A valve actuator weighing about 850 g hangs on this part, which joins its front face to a flat base 47.6 mm below the drive axis. Two 8-32 x 3/8 inch screws, 25.4 mm apart and 22.9 mm below the axis, enter the front face and need 6.35 mm of thread there; a 34.9 mm ring stands out around the axis; and the base's two 8-32 screws lie under the axis, 16 and 41.5 mm behind the front face. Behind that face the housing reaches 29.8 mm below the axis, and a cable plug comes up from 64 mm on. Technicians may pull up or down with 50 N at a point 87.6 mm ahead of the face without bending anything. Yearly need: 2,000.

One strip of DC01, laser cut and bent once, links the vertical face to the base. Powder coating keeps off rust.

Two needs fix the thickness. The screws are 9.5 mm long and need 6.35 mm of thread, so the sheet can be 3.1 mm at most. An upward pull of 50 N bends the foot most at its first hole, 103.7 mm from the load: 50 × 103.7 / (43.1 × 3² / 6) = 80 MPa. DC01 yields at 140 MPa or more. A 2 mm sheet would see 180 MPa, so it is 3 mm.

The upright ends 1 mm below the axis, in an open arc of 35.7 mm across. The bracket can thus come off downward without removing the ring.

The foot runs back under the housing and ends 60 mm behind the face, clear of the plug. It is 47.6 mm wide, with an inner bend radius of 2 mm.

The part in FreeCAD (millimetres):

```python
"""Bracket. The origin is on the drive axis, in the actuator's front face; X points down and Z ahead, away from the housing."""

import FreeCAD as App
import Part
from FreeCAD import Vector

BRACKET_W, BRACKET_T, BEND_R, BRACKET_EDGE_R = 47.6, 3, 2, 0.5
FOOT_DROP, FOOT_L, FOOT_R = 47.6, 63, 3.5
FOOT_FIRST_HOLE, FOOT_HOLES, BRACKET_HOLE_D = 19.05, 25.4, 4.5
UPRIGHT_TOP, UPRIGHT_R, CUTOUT_D = 1, 1.5, 35.7
MOUNT_DROP, MOUNT_HOLES = 22.9, 25.4
MOUNT_POINTS = [(MOUNT_DROP, side * MOUNT_HOLES / 2) for side in (1, -1)]
TOL = 1e-3


def point(x, z):
    return Vector(x, -BRACKET_W / 2, z)


def bend(r):
    """A quarter circle about the bend's centre, from the upright to the foot."""
    x, z, d = inner - BEND_R, -BEND_R, r * 0.5 ** 0.5
    return Part.Arc(point(x, z + r), point(x + d, z + d), point(x + r, z)).toShape()


def upright_hole(d, x, y):
    return Part.makeCylinder(d / 2, 3 * BRACKET_T, Vector(x, y, 2 * BRACKET_T), Vector(0, 0, -1))


inner, end = FOOT_DROP - BRACKET_T, BRACKET_T - FOOT_L
upright = Part.makePolygon([point(inner - BEND_R, BRACKET_T), point(UPRIGHT_TOP, BRACKET_T), point(UPRIGHT_TOP, 0), point(inner - BEND_R, 0)])
foot = Part.makePolygon([point(inner, -BEND_R), point(inner, end), point(FOOT_DROP, end), point(FOOT_DROP, -BEND_R)])
side = Part.Wire(upright.Edges + [bend(BEND_R)] + foot.Edges + [bend(BEND_R + BRACKET_T)])  # the brake's least radius
bracket = Part.Face(side).extrude(Vector(0, BRACKET_W, 0))
bracket = bracket.cut(upright_hole(CUTOUT_D, 0, 0))

foot_corners = [e for e in bracket.Edges if e.CenterOfMass.z < end + TOL and abs(e.CenterOfMass.y) > BRACKET_W / 2 - TOL]
bracket = bracket.makeFillet(FOOT_R, foot_corners)
upright_corners = [e for e in bracket.Edges if e.CenterOfMass.x < UPRIGHT_TOP + TOL and abs(e.CenterOfMass.z - BRACKET_T / 2) < TOL]
bracket = bracket.makeFillet(UPRIGHT_R, upright_corners)

faces = sorted([f for f in bracket.Faces if isinstance(f.Surface, Part.Plane)], key=lambda f: f.Area)[-4:]
faces += [f for f in bracket.Faces if isinstance(f.Surface, Part.Cylinder) and f.BoundBox.XMin > FOOT_DROP / 2 and f.BoundBox.YLength > BRACKET_W / 2]
edges = [e for f in faces for e in f.Edges]
bracket = bracket.makeFillet(BRACKET_EDGE_R, [e for e in edges if sum(e.isSame(other) for other in edges) == 1])  # tumbled, and rounded by the powder

holes = [upright_hole(BRACKET_HOLE_D, x, y) for x, y in MOUNT_POINTS]
for k in (0, 1):
    start = Vector(FOOT_DROP + BRACKET_T, 0, BRACKET_T - FOOT_FIRST_HOLE - k * FOOT_HOLES)
    holes.append(Part.makeCylinder(BRACKET_HOLE_D / 2, 3 * BRACKET_T, start, Vector(-1, 0, 0)))

result = bracket.cut(holes)
Part.show(result)
```
